- Holds a bundle of six cables on the axis of a motor that steers with its wheel, so that their terminals take no twist.
- Datum: the motor's axis and its mounting flange (z = 0, upward).
- Motor: its terminal box has a flat face at x = 112, from z = 110 to 171, with M6 threads at y = ±16, z = 140.
- Brake and encoder stand on the motor, up to 64 mm from the axis and 292 mm high. Power cables rise from studs at x = 95 to z = 285.
- Bundle: 22 mm thick. Two lined clips hold it at z = 378 and 408. Each clip's foot lies 13.8 mm from the bundle's middle and takes an M6 screw 21 mm to the side.
- Motion: 90° each way. Above z = 412 a fixed bracket stands 45 mm from the axis.
- Load: a pull of 50 N at the clips.
- 300 a year.

The arm must start at the terminal box, pass outside the rising power cables and end beside the axis. A strip with two bends does that. It runs straight up from the box to z = 296, leans inward by 60°, and stands upright again with its clip face 13.8 mm from the axis. The bundle then lies on the axis and only twists.

I use 5 mm S235, cut by laser, bent and zinc plated. A 50 N pull at the upper clip bends the strip most at its two screw holes: 50 × 268 / 195 = 69 MPa. The thickness also gives the clips' M6 threads five full turns, so they need no nuts on the far side.

The strip is 60 mm wide, room enough for a thread 21 mm off the middle. Its top ends at z = 421, where its corners swing within 36 mm of the axis and clear the fixed bracket. They are rounded to 6 mm to spare the cables.

The model, in FreeCAD:

```python
"""Cable arm."""

import math
import FreeCAD as App
import Part
from FreeCAD import Vector

ARM_T, ARM_W, ARM_Z, ARM_SLANT, ARM_CLIPS, ARM_SCREWS = 5, 60, (116, 296), 60, (378, 408), [(-16, 140), (16, 140)]  # heights above the motor's flange
TERMINAL_X = 112
P_CLIP_D = 22
P_CLIP_T = 1
P_CLIP_LINER = 1.8
P_CLIP_HX = 21
P_CLIP_H = P_CLIP_D / 2 + P_CLIP_LINER + P_CLIP_T
X = Vector(1, 0, 0)
NORMAL = Vector(0, -1, 0)


def track(start, heading, steps, left=0):
    """Edges of a line of straights (a length) and arcs (angle, radius), shifted to its left."""
    way = App.Rotation(NORMAL, heading).multVec(X)
    at, edges = start + NORMAL.cross(way) * left, []
    for step in steps:
        if isinstance(step, tuple):
            angle, radius = step
            centre = at + NORMAL.cross(way) * (math.copysign(radius, angle) - left)
            middle, end = [centre + App.Rotation(NORMAL, a).multVec(at - centre) for a in (angle / 2, angle)]
            edges.append(Part.Arc(at, middle, end).toShape())
            way = App.Rotation(NORMAL, angle).multVec(way)
        else:
            end = at + way * step
            edges.append(Part.LineSegment(at, end).toShape())
        at = end
    return edges


def strip(path, t):
    """Section of a bent sheet of thickness t that lies on the left of a track."""
    a, b = track(*path), track(*path, t)
    first = Part.makeLine(b[0].Vertexes[0].Point, a[0].Vertexes[0].Point)
    last = Part.makeLine(a[-1].Vertexes[-1].Point, b[-1].Vertexes[-1].Point)
    return Part.Face(Part.Wire([*a, last, *reversed(b), first]))


ARM_KNEE = Vector(1 - math.cos(math.radians(ARM_SLANT)), 0, math.sin(math.radians(ARM_SLANT))) * (3 * ARM_T)  # how far both bends together go in and up
ARM_RUN = (TERMINAL_X - P_CLIP_H - ARM_KNEE.x) / math.sin(math.radians(ARM_SLANT))
ARM_NECK = ARM_Z[1] + ARM_KNEE.z + ARM_RUN * math.cos(math.radians(ARM_SLANT))
ARM_TOP = ARM_CLIPS[1] + 13
ARM_PATH = Vector(TERMINAL_X + ARM_T, -ARM_W / 2, ARM_Z[0]), 90, [ARM_Z[1] - ARM_Z[0], (ARM_SLANT, 2 * ARM_T), ARM_RUN, (-ARM_SLANT, ARM_T), ARM_TOP - ARM_NECK]

arm = strip(ARM_PATH, ARM_T).extrude(Vector(0, ARM_W, 0))
corners = [e for e in arm.Edges if abs(e.CenterOfMass.z - ARM_TOP) < 0.01 and abs(e.Length - ARM_T) < 0.01]
arm = arm.makeFillet(6, corners)

holes = [Part.makeCylinder(6.6 / 2, ARM_T, Vector(TERMINAL_X, y, z), X) for y, z in ARM_SCREWS]
holes += [Part.makeCylinder(6 / 2, ARM_T, Vector(P_CLIP_H, P_CLIP_HX, z), X) for z in ARM_CLIPS]  # tapped M6
arm = arm.cut(holes)

result = arm
Part.show(result)
```
